A radiator for a transformer is hung upright from one hoist hook while fitters weld it to the tank. The whole load passes through this part.

It is welded on top of a horizontal pipe, 88.9 mm in outside diameter, and stands square across the pipe's axis. Heights are from that axis.

- A shackle with a 22 mm pin goes through it. The shackle's eyes are 46 mm across and must clear the pipe and the weld.
- Design load: 2,000 N upward, up to 5° out of line along the pipe.
- It stays on the radiator outdoors and is painted.
- 6,000 a year.

Flat plate is enough: 6 mm S235, which welds well to pipe. At 6,000 a year the outline and the hole are cut in one die stroke.

The foot is an arc of 44.45 mm radius, the pipe's own, so the fillets on both faces have no gap to fill. The hole is 25 mm for the 22 mm pin and sits 81 mm above the axis. That is 36.5 mm above the pipe, so the shackle's 23 mm eye radius leaves 13.5 mm for the weld.

The plate is 45 mm wide, which leaves 10 mm on each side of the hole. That is over 1.5 thicknesses, enough to pierce cleanly, and the stress is 2,000 / (2 x 10 x 6) = 17 MPa. A 5° side pull adds 174 N x 36.5 mm on 270 mm³ at the foot, or 24 MPa. Above the hole 14.5 mm remains. The top corners are rounded 3 mm.

CAD program (CadQuery, mm):

```python
"""Lifting lug, lying flat: the pipe's axis is Z, and +X is up in use."""

import cadquery as cq

PIPE_D = 88.9
LUG_T = 6
LUG_WIDTH = 45
LUG_TOP = 108
LUG_HOLE_D = 25
LUG_HOLE_AT = 81
LUG_R = 3

pipe = cq.Workplane("XY").circle(PIPE_D / 2).extrude(LUG_T)
hole = cq.Workplane("XY").center(LUG_HOLE_AT, 0).circle(LUG_HOLE_D / 2).extrude(LUG_T)

lug = (
    cq.Workplane("XY")
    .box(LUG_TOP, LUG_WIDTH, LUG_T, centered=(False, True, False))
    .edges("|Z and >X")
    .fillet(LUG_R)
    .cut(pipe)
    .cut(hole)
)

result = lug
```
